Two front arms per drone, 600 a year, each carry a motor out from the body.

Stations are measured from the motor's vertical axis towards the body. The motor's clamp grips from 45 to 71, with a vertical M4 cross bolt at 58. Two body clamps, each 10 wide, sit at 470 and 526, and the inner one has a vertical M4 cross bolt too. All clamps are bored 35.

The worst load is 120 N upwards on the motor's axis. An 8 mm hose, two 4.5 mm power leads and a 2.5 mm signal lead run inside, past the bolts. The arm works in spray and gets knocked in transport.

The clamps call for a round tube of 35 mm. I saw it from drawn 7075-T6, 491 mm long, so that it starts flush with the motor's clamp and ends 5 mm beyond the inner one.

Bending peaks at the outer body clamp's face: 120 N x 465 mm = 56 N m. With a wall of 1.2 mm the section modulus is 1,041 mm³ and the stress 54 MPa. Strength in flight is no issue; the hard alloy is there because a thin wall dents. Bare, this alloy pits in spray, so the tube is anodised once it is drilled.

The bore of 32.6 mm leaves 14 mm on each side of a cross bolt, so the hose passes on one side and the leads on the other. The two 4.2 mm holes fit the M4 bolts closely, to stop the arm turning. The inner hole sits where the bending has fallen to almost nothing.

The model, in build123d:

```python
"""Front arm."""

from build123d import *

TUBE_D, TUBE_WALL = 35, 1.2
TUBE_START = 45
FRONT_END = 536
CROSS_HOLE = 4.2
CLAMP_INSET = 10
BLOCK_L = 26


def arm_holes(end):
    """The cross bolts, from the tube's outer end."""
    return BLOCK_L / 2, end - CLAMP_INSET - TUBE_START


end = FRONT_END

with BuildPart() as tube:
    with BuildSketch(Plane.YZ):
        Circle(TUBE_D / 2)
        Circle(TUBE_D / 2 - TUBE_WALL, mode=Mode.SUBTRACT)
    extrude(amount=end - TUBE_START)
    with Locations([(x, 0) for x in arm_holes(end)]):
        Hole(CROSS_HOLE / 2)

result = tube.part
```
